- Centre piece of a five-inch racing quadcopter. It joins four arms, a camera cage, the circuit boards and the battery. 100 a year, no tooling budget.
- Datum: craft centre, level with the motors' feet; x left, y aft, z up, in mm.
- Arms: 40° from x, aimed at motors at (±81, ±71). Each root is 4 thick, from z -12 to -2, and ends 78.6 short of its motor. M3 cross holes lie 66 and 74.3 short of it at z -7, where a key 2 high stands 0.7 proud on each face. Arms must come off singly.
- Board carrier: four 6.2 feet at z -6, M3 screws on a 30.5 square.
- Cage: wall outsides at x ±14.1; feet of radius 3.6, threaded M3, at y ±26.9, z 1.7.
- Battery: 170 g, 35 wide, top at z -14. Its 20 wide strap passes beneath the carrier.
- Loads: 14 N upward at each motor; momentary 50 N knocks on the cage and at the arm tips, 22 beyond the motors.

The hub joins pieces at several angles and heights, and there is no money for a mould, so it is sintered in PA12.

- **Ring:** 46 mm square, 10 mm high like the arm roots, with 3.8 mm walls.
- **Forks:** each has a 4.2 mm slot between 3.5 mm cheeks, grooved for the arm's keys. It is open above and below, so powder falls out. They are weakest at the inner bolt's holes, where thrust gives 14 N x 74 mm on 113 mm³, or 9 MPa. An upward knock at an arm's tip sets their thickness: 50 N x 96 mm on 113 mm³ is 43 MPa, under the 48 MPa at which sintered PA12 yields. Cheeks of 2.5 mm have only 80 mm³ and would yield from about 40 N. The cross bolts are M3 x 20.
- **Web:** an X of 6.4 mm bars, 2 mm thick, its top at z -6. It carries the carrier's feet and leaves windows at the sides for the strap.
- **Cage lugs:** 3.5 mm thick, each on a 45° gusset that leads a knock into the wall. A lip inside each lug seats the round foot before its bolt goes in.

CAD program (build123d, mm):

```python
"""Hub. A square ring with an X web at half height, four forks for the arms and four lugs for the cage."""

import math
from build123d import *

M3_HOLE = 3.2
FIT = 0.1  # play a side between two prints that bolts draw together
EDGE = 0.4  # lead-in of the forks' slots
HOLE_EDGE = 0.3  # lead-in of holes
BLEND = 0.6  # on rounded edges
MOTOR_X, MOTOR_Y = 81, 71
ARM_ANGLE = 40  # from the cross axis
CORNERS = [(-1, 1), (-1, -1), (1, 1), (1, -1)]  # motors 1 to 4: rear right, front right, rear left, front left
HUB_W = 46
HUB_INNER = 38.4
HUB_INNER_R = 4
HUB_TOP, HUB_BOTTOM = -2, -12
HUB_H = HUB_TOP - HUB_BOTTOM
HUB_MID = (HUB_TOP + HUB_BOTTOM) / 2
WEB_W, WEB_T = 6.4, 2
WEB_PAD_R = 5  # where the web meets the corners
WEB_BOTTOM = HUB_MID - WEB_T / 2
FORK_W = 11.2  # leaves cheeks of 3.5, for a knock at the arm's tip
FORK_MOUTH = -61.7  # places along an arm count outward from its motor
FORK_FLOOR = -78.6
FORK_BLEND = 2  # between a fork and the hub's side
ROOT_BOLTS = [-66, -74.3]
KEY_H, KEY_OUT = 2, 0.7  # a key on each side of an arm's root runs in a groove of the fork and keeps the arm level
RIB_OUT, RIB_T, RIB_HEEL = 7.5, 2.4, 1.6  # the rib under each cage lug: from the arm's middle, thickness, root on the wall
LUG_T, LUG_R = 3.5, 3.6
LUG_ROOT_R, LUG_ROOT_L = 0.8, 4.4
FOOT_SEAT = (1.7, 5, 2)  # a lip on each lug, which the cage's foot drops into: how far it stands out, length, height
SHELF_T, SHELF_REACH = 1, 5
HEAD_WAY = 7.2  # for the inner root bolt's head, past the gusset under the lug
ARM_T = 4
STACK_PITCH = 30.5  # flight controller pattern, M3
STANDOFF_L, CAGE_SQUEEZE = 22, 0.2  # the spacers between the cage's walls, and how much shorter than the gap they are, so that their screws draw the walls tight
CAGE_GAP = STANDOFF_L + CAGE_SQUEEZE
SIDE_T = 3
CAGE_OUT = CAGE_GAP / 2 + SIDE_T
FOOT_Y, FOOT_Z, FOOT_R = 26.9, 1.7, 3.6


def arm_place(sx, sy):
    """The origin on a motor's axis at its pad, with x outward along the arm."""
    heading = math.degrees(math.atan2(sy * math.sin(math.radians(ARM_ANGLE)), sx * math.cos(math.radians(ARM_ANGLE))))
    return Location((sx * MOTOR_X, sy * MOTOR_Y, 0), (0, 0, heading))


def nearest(shapes, point):
    return shapes.sort_by_distance(point)[0]


def lead_in(diameter):
    """The chamfer at the mouth of a hole that runs along -z from the origin."""
    return Cone(diameter / 2, diameter / 2 + HOLE_EDGE, HOLE_EDGE, align=DOWN, mode=Mode.SUBTRACT)


def both_faces(place, thickness):
    """The two mouths of a hole along y through a wall whose middle is at place."""
    return [place * Location((0, side * thickness / 2, 0), (-90 * side, 0, 0)) for side in (-1, 1)]


UP = (Align.CENTER, Align.CENTER, Align.MIN)
DOWN = (Align.CENTER, Align.CENTER, Align.MAX)
STACK_HOLES = [(sx * STACK_PITCH / 2, sy * STACK_PITCH / 2) for sx, sy in CORNERS]


def cage_lug():
    """The rear left lug: rounded outside, blended into its shelf, and with a lip inside that seats the cage's foot."""
    inside = CAGE_OUT + FIT
    with BuildPart() as lug:
        with BuildSketch(Plane.YZ.offset(inside)):
            with Locations((FOOT_Y, FOOT_Z)):
                Circle(LUG_R)
                Rectangle(2 * LUG_R, FOOT_Z - HUB_TOP, align=(Align.CENTER, Align.MAX))
        extrude(amount=LUG_T)
        fillet(lug.faces().sort_by(Axis.X)[-1].edges().sort_by(Axis.Z)[1:], BLEND)
        with BuildSketch(Plane.XZ.offset(LUG_R - BLEND - FOOT_Y)):
            with Locations((inside + LUG_T, HUB_TOP)):
                Rectangle(LUG_ROOT_R, LUG_ROOT_R, align=Align.MIN)
                Circle(LUG_ROOT_R, align=Align.MIN, mode=Mode.SUBTRACT)
        extrude(amount=-LUG_ROOT_L)
        with BuildSketch(Plane.YZ.offset(inside)):
            with Locations((FOOT_Y + LUG_R, HUB_TOP - SHELF_T)):
                Rectangle(*FOOT_SEAT[1:], align=(Align.MAX, Align.MIN))
            with Locations((FOOT_Y, FOOT_Z)):
                Circle(FOOT_R, mode=Mode.SUBTRACT)
        extrude(amount=-FOOT_SEAT[0])
        with Locations(Location((inside + LUG_T, FOOT_Y, FOOT_Z), (0, 90, 0))):
            Cylinder(M3_HOLE / 2, LUG_T, align=DOWN, mode=Mode.SUBTRACT)
            lead_in(M3_HOLE)
    return lug.part


corner, lug_x = arm_place(1, 1), CAGE_OUT + FIT
fork_l = FORK_MOUTH - FORK_FLOOR
with BuildPart() as hub:
    # one quarter: wall, fork and rib
    with BuildSketch(Plane.XY.offset(HUB_BOTTOM)) as plan:
        Rectangle(HUB_W / 2, HUB_W / 2, align=Align.MIN)
        with Locations(corner * Pos(FORK_MOUTH, -FORK_W / 2)):
            Rectangle(fork_l + FORK_W, FORK_W, align=(Align.MAX, Align.MIN))
        fillet(nearest(plan.vertices(), (HUB_W / 2, STACK_PITCH / 2)), FORK_BLEND)
        with Locations(corner * Pos(FORK_FLOOR, 0)):
            Rectangle(RIB_T, RIB_OUT, align=(Align.MAX, Align.MIN))
        with Locations((lug_x, HUB_W / 2)):
            Rectangle(LUG_T, RIB_HEEL, align=Align.MIN)
        RectangleRounded(HUB_INNER, HUB_INNER, HUB_INNER_R, mode=Mode.SUBTRACT)
    extrude(amount=HUB_H)
    # the gusset that leads a blow on the cage into the wall
    with BuildSketch(Plane.YZ.offset(lug_x)):
        wall, tip, under = HUB_W / 2, FOOT_Y + LUG_R, HUB_TOP - SHELF_T
        Polygon((wall, under), (wall, under - (tip - wall)), (tip, under), align=None)
    extrude(amount=LUG_T)
    with Locations(corner * Location((ROOT_BOLTS[1], FORK_W / 2, HUB_MID), (-90, 0, 0))):
        Cylinder(HEAD_WAY / 2, fork_l, align=UP, mode=Mode.SUBTRACT)
    # the lug on its shelf
    with BuildSketch(Plane.XY.offset(HUB_TOP)):
        with BuildLine():
            heel = (lug_x + LUG_T + SHELF_REACH, FOOT_Y)
            toe = (lug_x + LUG_T, FOOT_Y + LUG_R)
            Polyline(toe, (lug_x, toe[1]), (lug_x, HUB_W / 2), (toe[0], HUB_W / 2), heel)
            RadiusArc(heel, toe, SHELF_REACH)
        make_face()
    extrude(amount=SHELF_T, dir=(0, 0, -1))
    add(cage_lug())
    # the fork's slot, its lead-in, the grooves for the arm's keys and the two bolt holes
    with BuildSketch(Plane.XY.offset(HUB_BOTTOM)):
        with Locations(corner * Pos(FORK_MOUTH, 0)):
            Rectangle(fork_l, ARM_T + 2 * FIT, align=(Align.MAX, Align.CENTER))
            RegularPolygon(ARM_T / 2 + FIT + EDGE, 4)
    extrude(amount=HUB_H, mode=Mode.SUBTRACT)
    with Locations(corner * Pos(FORK_MOUTH, 0, HUB_MID)):
        Box(fork_l, ARM_T + 2 * (KEY_OUT + FIT), KEY_H + 2 * FIT, align=(Align.MAX, Align.CENTER, Align.CENTER), mode=Mode.SUBTRACT)
    for s in ROOT_BOLTS:
        with Locations(corner * Location((s, 0, HUB_MID), (90, 0, 0))):
            Cylinder(M3_HOLE / 2, FORK_W, mode=Mode.SUBTRACT)
        with Locations(*both_faces(corner * Pos(s, 0, HUB_MID), FORK_W)):
            lead_in(M3_HOLE)
    mirror(about=Plane.YZ)
    mirror(about=Plane.XZ)
    # the web that carries the stack and the battery strap
    with BuildSketch(Plane.XY.offset(WEB_BOTTOM)):
        for angle in (45, -45):
            Rectangle(2 * HUB_W, WEB_W, rotation=angle)
        with Locations(*STACK_HOLES):
            Circle(WEB_PAD_R)
        RectangleRounded(HUB_INNER, HUB_INNER, HUB_INNER_R, mode=Mode.INTERSECT)
        with Locations(*STACK_HOLES):
            Circle(M3_HOLE / 2, mode=Mode.SUBTRACT)
    extrude(amount=WEB_T)

result = hub.part
```
